We need the nut that draws a plug into the neck of a chemical container. It must turn freely while the plug stays still, and stay on the plug when unscrewed.

Heights are from the neck's top face. The neck has an M32 x 1.5 external thread; a 33.5 mm shoulder below it may start at -12. The plug's 30 mm flange rests on the face and is 3.3 thick. Above it the shank is 24.6, with a 25.5 bead whose square underside is at +6.6. The bead tapers back to 24.6 at +7.8, and nothing beyond is wider, so the nut goes on from there. A mating socket comes down to +7.5, and a shipping hood of 45 mm bore passes over everything.

Pressure lifts the plug with 0.3 MPa on a 24.5 mm bore. A radial O-ring seals it, so no clamping force is needed. Expect acid fumes, 5 to 50 °C and a spanner. Metal is forbidden. We buy 5,000 a year.

Pressure lifts the plug with 0.3 × π/4 × 24.5² = 141 N. The nut's 3 mm end web takes this on the flange, over π/4 × (30² - 25.8²) = 184 mm², or 0.8 MPa. That is light enough for a plastic, and ETFE stands the fumes. At 5,000 a year I mould it, with the thread on an unscrewing core.

The web's 24.9 hole runs on the 24.6 shank and snaps over the 25.5 bead, helped by a funnel that opens to 25.8 inside. Between flange and bead it keeps 0.3 mm of end play, so the nut turns freely.

The thread runs 14 mm up to the web. The flange fills the top 3.3 mm, which leaves 10.7 mm on the neck.

The mouth is 34 mm to clear the shoulder. Under the 36 mm flats that would leave a 1 mm wall, so a 39 mm rim surrounds it, still 3 mm inside the hood all round. The six fine lines on each flat are grip grooves, 0.4 mm wide and 0.2 mm deep. They lie across the mould's draw, so two slides form the hexagon and part at opposite corners.

The model, in build123d:

```python
"""Mounting nut. z runs up from its mouth; with the nut tight, the neck's top face lies at z = 16.2."""

from math import radians, tan
from build123d import *

DRAFT = 0.75
PLAY = 0.3  # across a running fit
PITCH = 1.5
COLLAR_D = 24.6
FLANGE_TOP = 19.5
BEAD_D, BEAD_L = 25.5, 1.2  # the nut snaps over it
NUT_D, NUT_CORNERS, NUT_AF, NUT_L, RIM_L, NUT_MOUTH = 39, 38.6, 36, 22.5, 4.5, 34
NUT_THREAD = 32  # ISO M32 x 1.5 of the container neck
GRIP_LINES, GRIP_Z, GRIP_R, GRIP_W, GRIP_DEPTH = 6, 9, 100, 0.4, 0.2


def draft(length, angle=DRAFT):
    """What the draft adds to a diameter over this length."""
    return 2 * length * tan(radians(angle))


def outline(*points, plane=Plane.XY):
    with BuildSketch(plane) as sketch:
        with BuildLine():
            Polyline(*points, close=True)
        make_face()
    return sketch.sketch


def half_section(*points):
    """Half of a round piece's section, from (diameter, z) points."""
    return outline(*[(d / 2, z) for d, z in points], plane=Plane.XZ)


with BuildPart() as nut:
    with BuildSketch(Plane.XY.offset(RIM_L)):
        RegularPolygon(NUT_AF / 2, 6, major_radius=False)
    extrude(amount=NUT_L - RIM_L, taper=DRAFT)
    revolve(half_section((0, RIM_L), (NUT_CORNERS, RIM_L), (NUT_CORNERS - draft(NUT_L), NUT_L - 1),
                         (NUT_AF - 1, NUT_L), (0, NUT_L)), mode=Mode.INTERSECT)
    with BuildSketch(Plane.XY.offset(RIM_L)):
        Circle(NUT_D / 2)
    extrude(amount=-RIM_L, taper=DRAFT)
    fillet(nut.edges().group_by(Axis.Z)[0], 1)
    revolve(half_section((0, 0), (NUT_MOUTH, 0), (NUT_MOUTH - draft(RIM_L), RIM_L), (NUT_THREAD, RIM_L + 1), (NUT_THREAD, FLANGE_TOP),
                         (BEAD_D + PLAY, FLANGE_TOP), (COLLAR_D + PLAY, FLANGE_TOP + BEAD_L), (COLLAR_D + PLAY, NUT_L), (0, NUT_L)),
            mode=Mode.SUBTRACT)
    heights = [GRIP_Z + n * PITCH for n in range(GRIP_LINES)]
    with PolarLocations(NUT_AF / 2 + GRIP_R - GRIP_DEPTH, 6, 30), Locations(*[(-draft(z - RIM_L) / 2, 0, z) for z in heights]):
        Cylinder(GRIP_R, GRIP_W, mode=Mode.SUBTRACT)

result = nut.part
```
